We need the rear housing of a servo motor, 20,000 a year, IP67. Millimetres; z back from the mounting face, y up, x across, angles from x.

- Frame: joint z = 76.5, bore 122.06, free to z = 71.1; M5 threads at radius 67, at 30, 120, 210, 300°; 5 mm dowel at 330°.
- Outside: as the frame, 129.4 square, its corners hollowed beyond 43 each way. Four M8 mounting screws for the front flange go in past them from behind, at radius 72.5, at 45°.
- Bearing 47 x 14, z = 77 to 91: slides, 258 N radial, pushed forward by a wave washer 1.5 high.
- Coil ends and ring board: diameter 75 to 113, to z = 86.1. A plug 14 wide enters from above at x = -13.5, y = 53, reaching z = 93.1.
- Encoder: 69.94 base at z = 95.5, four M3 at radius 30.4, at 45°; 12.7 coupling in front.
- Encoder cover: seats at z = 103.5, 69.8 pilot, M3 at radius 42, at 45°.
- Connector lid: y = 71, z = 77 to 103.5, 59 wide about x = -13.5, M3 screws 3.5 in from its edges. An M4 earth screw goes beneath it.

Nearly every face here serves a different neighbour, so I cast the shape in A380, with a slide for the connector box, and machine the seats, joints and threads.

The bearing's seat is 47.02 mm, loose enough to slide, with an O-ring groove halfway along so the outer ring doesn't creep. It ends at a wall at z = 92.5, which leaves the 1.5 mm for the wave washer. The hub round it has a 4 mm wall and three ribs. There is no rib at the top, because the plug's window opens there.

The encoder sits in a 70 mm recess, 8 mm deep, with 3 mm of metal left between it and the bearing's pocket. A step round the recess takes the cover's O-ring.

The box pocket is a window for the plug, with a ledge at y = 63 where the earth screw can be reached. The spigot is 122.02 mm, with its own O-ring groove. Pockets from the rear thin the corner walls.

The model, in CadQuery:

```python
"""Rear bracket."""

from math import cos, radians, sin, tan
import cadquery as cq

DIAGONAL = 165
BODY, SCOOP, SCOOP_R, EDGE_R = 129.4, 43, 11, 1.5  # the corner hollows clear the heads of the M8 mounting screws, ISO 4762
BRACKET_Z = 76.5
REAR_Z = 103.5
PORT_R = 67
BOLT_ANGLES = (30, 120, 210, 300)
FREE_ANGLES = (60, 150, 240, 330)
REAR_DOWEL = 330
DOWEL_L = 10
DOWEL_SLIP = 5.1
DOWEL_DRILL = 4.85
DOWEL_DEPTH = DOWEL_L / 2 + 1
STOCK, DRAFT, CORE_DRAFT, LEAD_IN = 0.6, 1, 2.5, 0.5
SPIGOT_L = 4.5
SPIGOT_PLAY = 0.04
REAR_SWELL = 0.06
GLAND_DEPTH = 1.15
GLAND_W = 2.1
GLAND_LAND = 1
REAR_ROOM_R, REAR_FLOOR_Z, REAR_HUB_R, REAR_DRAFT = 58.3, 99.5, 27.5, 1.8
REAR_SPIGOT_Z = BRACKET_Z - SPIGOT_L
POCKET_WALL = 2.7
REAR_POCKET_R = 59.8
REAR_POCKETS, REAR_POCKET_DEPTH = ((-40, -16, 48), (16, 26.5, SCOOP)), 18.5
REAR_CORE = (50.2, 37.9)
RIB_W = 3.5
RIB_FILLET = 0.8
REAR_RIB_Z = 89.5
REAR_BOSS_Z = 84.5
DIAGONALS = (45, 135, 225, 315)
BOX_X, BOX_W, BOX_TOP = -13.5, 59, 71
POWER_Z = 82
LID_Z = 77
LID_SCREW_IN = 3.5
WINDOW_Z, WINDOW_X, LEDGE_X, LEDGE_Y = (80.5, 98.5), (-27, -1), (-36.5, 9.5), 63
EARTH_X = 4.3
EARTH_Z = 89.5
STATOR_D = 122
REAR_BEARING, REAR_BEARING_Z = (20, 47, 14), 77  # 6204
REAR_SEAT_PLAY = 0.02
WAVE_GAP = 1.5
REAR_BEARING_END = REAR_BEARING_Z + REAR_BEARING[2]
CREEP_RING_Z = REAR_BEARING_Z + REAR_BEARING[2] / 2
WALL_Z = REAR_BEARING_END + WAVE_GAP
RECESS_D, RECESS_Z, PASSAGE_D = 70, 95.5, 20
BASE_SCREW_R = 30.4
COVER_SCREW_R = 42
PITCH = {2.5: 0.45, 3: 0.5, 4: 0.7, 5: 0.8}
CLEARANCE = {2.5: 2.9, 3: 3.4, 4: 4.5, 5: 5.5}
SHORT_THREAD = 6.5


def polar(r, angle):
    return (r * cos(radians(angle)), r * sin(radians(angle)))


def ring_of(r, angles, z):
    return [(*polar(r, angle), z) for angle in angles]


def lean(height, angle):
    return height * tan(radians(angle))


def corners(w, h):
    return [(x * w / 2, y * h / 2) for x, y in ((1, 1), (-1, 1), (-1, -1), (1, -1))]


LID_L = REAR_Z - LID_Z
LID_X = (LID_Z + REAR_Z) / 2 - POWER_Z
LID_SCREWS = [(LID_X + x, y) for x, y in corners(LID_L - 2 * LID_SCREW_IN, BOX_W - 2 * LID_SCREW_IN)]


def outline(*points):
    """A closed outline through points (x, y) or (x, y, fillet radius)."""
    path = [p[:2] for p in points]
    sketch = cq.Sketch().polygon([*path, path[0]])
    for x, y, radius in [p for p in points if len(p) == 3]:
        sketch = sketch.reset().vertices(cq.selectors.NearestToPointSelector((x, y, 0))).fillet(radius)
    return sketch.reset()


def turned(*points):
    """A round piece with its half section through points (r, z) or (r, z, fillet radius)."""
    return cq.Workplane("XZ").placeSketch(outline(*points)).revolve(360, (0, 0, 0), (0, 1, 0))


def copies(shape, points):
    """The shape repeated at each of the points."""
    return cq.Workplane("XY").pushPoints(points).eachpoint(lambda place: shape.moved(place))


def tapped_hole(d, depth):
    """A blind tapped hole below the origin, drilled three pitches deeper than its thread."""
    r, floor = (d - PITCH[d]) / 2, -depth - 3 * PITCH[d]
    return turned((0, 0), (d / 2, 0), (d / 2, -depth), (r, -depth), (r, floor), (0, floor - lean(r, 20)))


def dowel_hole(d):
    """A reamed seat with its lead-in, below the origin."""
    r, floor = DOWEL_DRILL / 2, -DOWEL_DEPTH - 0.6
    return turned((0, 0), (d / 2 + 0.4, 0), (d / 2, -0.4), (d / 2, -DOWEL_DEPTH), (r, -DOWEL_DEPTH), (r, floor), (0, floor - lean(r, 20)))


def spigot_line(bore, face_z, way):
    """A housing spigot with its O-ring groove, from the joint face to its end."""
    r = (bore - SPIGOT_PLAY) / 2
    steps = [(0, 0), (0, GLAND_LAND), (GLAND_DEPTH, GLAND_LAND), (GLAND_DEPTH, GLAND_LAND + GLAND_W), (0, GLAND_LAND + GLAND_W), (0, SPIGOT_L - LEAD_IN), (LEAD_IN, SPIGOT_L)]
    return [(r - inward, face_z + way * along) for inward, along in steps]


def raw_spigot(bore, face_z, way, length):
    """The same spigot as cast, with its stock."""
    r, root, end = bore / 2 + STOCK, face_z + way * STOCK, face_z + way * length
    return turned((0, face_z), (r + 1.5, face_z), (r + 1.5, root), (r + 0.2, root, 1), (r, end), (0, end))


def body_outline():
    """The square with hollowed corners and the connector box on top."""
    side, box_side, box_top = BODY / 2, BOX_X + BOX_W / 2, BOX_TOP + 2 * STOCK
    return outline(
        (side, -SCOOP, EDGE_R), (side, SCOOP, EDGE_R), (SCOOP, SCOOP, SCOOP_R), (SCOOP, side, EDGE_R),
        (box_side, side, EDGE_R), (box_side, box_top, EDGE_R), (BOX_X - BOX_W / 2, box_top, EDGE_R),
        (-SCOOP, SCOOP, SCOOP_R), (-side, SCOOP, EDGE_R), (-side, -SCOOP, EDGE_R), (-SCOOP, -SCOOP, SCOOP_R),
        (-SCOOP, -side, EDGE_R), (SCOOP, -side, EDGE_R), (SCOOP, -SCOOP, SCOOP_R),
    )


def wall_pocket(inside, left, right, bottom, depth, draft):
    """A pocket above z = 0 that cores out the wall between radius inside and the top flat"""
    top = BODY / 2 - POCKET_WALL
    mouth = (
        cq.Sketch()
        .push([((left + right) / 2, (bottom + top) / 2)])
        .rect(right - left, top - bottom)
        .reset()
        .circle(inside, mode="s")
        .reset()
        .vertices()
        .fillet(1.5)
        .reset()
    )
    return cq.Workplane("XY").placeSketch(mouth).extrude(depth, taper=draft).faces(">Z").edges().fillet(0.6)


def radial_rib(hub_r, room_r, height):
    """A drafted rib along x that stands on z = 0, with its foot and ends sunk into floor, hub and wall"""
    return (
        cq.Workplane("XY", origin=((hub_r + room_r) / 2, 0, -0.5))
        .rect(room_r - hub_r + 3, RIB_W)
        .extrude(height + 0.5, taper=CORE_DRAFT)
    )


def is_flank(face):
    """Whether a plane face is the flank of a radial rib."""
    centre, normal = face.Center(), face.normalAt()
    radial = cq.Vector(centre.x, centre.y, 0)
    return REAR_HUB_R < radial.Length < REAR_ROOM_R and abs(normal.z) < 0.1 and abs(normal.dot(radial)) < RIB_W


def quarters(x, y, z):
    """A point and its three repeats about the axis."""
    return [(x, y, z), (-y, x, z), (-x, -y, z), (y, -x, z)]


def bracket_room():
    """The room for the coil ends, the connection ring and the leads"""
    end, hub_end, seat = REAR_SPIGOT_Z, BRACKET_Z - STOCK, REAR_BEARING[1] / 2 - 0.3
    drum = RECESS_D / 2 + 3.5
    return turned((REAR_ROOM_R, end), (REAR_ROOM_R - lean(REAR_FLOOR_Z - end, REAR_DRAFT), REAR_FLOOR_Z, 2), (drum + 0.5, REAR_FLOOR_Z, 2), (drum, WALL_Z - STOCK, 2),
                  (REAR_HUB_R + 0.7, WALL_Z - STOCK, 2), (REAR_HUB_R, hub_end), (seat, hub_end), (seat - 0.6, WALL_Z - STOCK, 1), (0, WALL_Z - STOCK), (0, end))


def box_pocket():
    """The pocket in the connector box: a window for the power plug, and a ledge for the earth screw"""
    length, middle = WINDOW_Z[1] - WINDOW_Z[0], (WINDOW_Z[0] + WINDOW_Z[1]) / 2
    pocket = cq.Workplane("XY")
    for (x0, x1), inset, start, floor in ((LEDGE_X, 0, BOX_TOP + 2, LEDGE_Y), (WINDOW_X, 0.8, LEDGE_Y, 47)):
        mouth = cq.Sketch().rect(x1 - x0, length - 2 * inset).vertices().fillet(4 - inset).reset()
        pocket = pocket.add(
            cq.Workplane("XZ", origin=((x0 + x1) / 2, start, middle))
            .placeSketch(mouth)
            .extrude(start - floor, taper=CORE_DRAFT)
        )
    return pocket


def bracket_casting():
    face = BRACKET_Z - STOCK
    casting = (
        cq.Workplane("XY", origin=(0, 0, face))
        .placeSketch(body_outline())
        .extrude(REAR_Z - face, taper=DRAFT)
        .faces(">Z")
        .edges()
        .fillet(0.8)
    )
    # Spigot, room, ribs and screw bosses
    casting = casting.union(raw_spigot(STATOR_D, BRACKET_Z, -1, SPIGOT_L)).cut(bracket_room())
    rib = (
        radial_rib(REAR_HUB_R, REAR_ROOM_R, REAR_FLOOR_Z - REAR_RIB_Z)
        .rotate((0, 0, 0), (1, 0, 0), 180)
        .translate((0, 0, REAR_FLOOR_Z))
    )
    for angle in (0, 180, 270):
        casting = casting.union(rib.rotate((0, 0, 0), (0, 0, 1), angle))
    casting = (
        casting.faces("%PLANE")
        .filter(is_flank)
        .edges()
        .filter(lambda edge: abs(edge.Center().z - REAR_RIB_Z) > 0.01)
        .fillet(RIB_FILLET)
    )
    casting = casting.union(copies(cq.Solid.makeCone(3.3, 3.8, WALL_Z - REAR_BOSS_Z), ring_of(BASE_SCREW_R, DIAGONALS, REAR_BOSS_Z)))
    casting = casting.union(copies(cq.Solid.makeCone(3.3, 3.8, REAR_FLOOR_Z - WALL_Z + 2), ring_of(COVER_SCREW_R, DIAGONALS, WALL_Z - 1.5)))
    # The encoder's recess and the shaft's passage
    r, passage = RECESS_D / 2 - 0.4, PASSAGE_D / 2 - STOCK
    casting = casting.cut(turned((0, REAR_Z), (r, REAR_Z), (r - 0.4, RECESS_Z + STOCK, 1), (passage, RECESS_Z + STOCK), (passage - 0.3, WALL_Z - STOCK), (0, WALL_Z - STOCK)))
    casting = casting.cut(box_pocket())
    # Cored pockets and holes
    casting = casting.cut(copies(cq.Solid.makeCone(2.6, 1.9, REAR_Z - face), ring_of(PORT_R, BOLT_ANGLES, face)))
    casting = casting.cut(copies(cq.Solid.makeCone(2.35, 2, DOWEL_DEPTH + 1), ring_of(PORT_R, FREE_ANGLES, face)))
    for sizes, angles in zip(REAR_POCKETS, ((0, 90, 180, 270), (90, 180, 270))):
        pocket = (
            wall_pocket(REAR_POCKET_R, *sizes, REAR_POCKET_DEPTH, REAR_DRAFT)
            .rotate((0, 0, 0), (0, 1, 0), 180)
            .translate((0, 0, REAR_Z))
        )
        for angle in angles:
            casting = casting.cut(pocket.rotate((0, 0, 0), (0, 0, 1), angle))
    return casting.cut(copies(cq.Solid.makeCone(1.9, 2.6, REAR_POCKET_DEPTH), quarters(*REAR_CORE, REAR_Z - REAR_POCKET_DEPTH)))


def rear_seat_line():
    """The sliding seat of the rear bearing, from the hub's end to the wall that takes the wave washer."""
    r = (REAR_BEARING[1] + REAR_SEAT_PLAY) / 2
    return [(r + LEAD_IN, BRACKET_Z), (r, BRACKET_Z + LEAD_IN), (r, WALL_Z), (PASSAGE_D / 2, WALL_Z)]


CREEP_GROOVE_R = REAR_BEARING[1] / 2 + GLAND_DEPTH + 0.05


def recess_line():
    """The O-ring's step, the encoder's pilot and its floor, from the rear face inward."""
    r, step = RECESS_D / 2, REAR_Z - GLAND_DEPTH
    return [(r + GLAND_W, REAR_Z), (r + GLAND_W, step), (r + 0.3, step), (r, step - 0.3), (r, RECESS_Z), (PASSAGE_D / 2, RECESS_Z)]


def on_box(x, y):
    """A point of the lid's plan, on the box's top in motor coordinates."""
    return (BOX_X + y, BOX_TOP, POWER_Z + x)


far, end, spigot = DIAGONAL / 2 + 4, REAR_SPIGOT_Z - 1, spigot_line(STATOR_D + REAR_SWELL, BRACKET_Z, -1)
bracket = bracket_casting().cut(
    turned((far, BRACKET_Z), *spigot, (spigot[-1][0], end), (45, end), (45, BRACKET_Z), *rear_seat_line(), *recess_line()[::-1],
           (0, REAR_Z), (0, end - 2), (far, end - 2))
)
bracket = bracket.cut(cq.Workplane("XY", origin=(0, 0, CREEP_RING_Z)).cylinder(GLAND_W, CREEP_GROOVE_R))
bracket = bracket.cut(cq.Workplane("XY", origin=(0, BOX_TOP, REAR_Z)).box(BODY, 5, BODY, centered=(True, False, True)))
bracket = bracket.cut(
    cq.Workplane("XY", origin=(0, 0, BRACKET_Z))
    .pushPoints([polar(PORT_R, angle) for angle in BOLT_ANGLES])
    .circle(CLEARANCE[5] / 2)
    .extrude(REAR_Z - BRACKET_Z)
)
bracket = bracket.cut(dowel_hole(DOWEL_SLIP).rotate((0, 0, 0), (1, 0, 0), 180).translate((*polar(PORT_R, REAR_DOWEL), BRACKET_Z)))
tapped = tapped_hole(3, SHORT_THREAD)
upright = tapped.rotate((0, 0, 0), (1, 0, 0), -90)
bracket = bracket.cut(copies(tapped.val(), ring_of(BASE_SCREW_R, DIAGONALS, RECESS_Z) + ring_of(COVER_SCREW_R, DIAGONALS, REAR_Z)))
bracket = bracket.cut(copies(upright.val(), [on_box(x, y) for x, y in LID_SCREWS]))
bracket = bracket.cut(cq.Workplane("XZ", origin=(EARTH_X, LEDGE_Y, EARTH_Z)).circle(4 / 2).extrude(8))

result = bracket
```
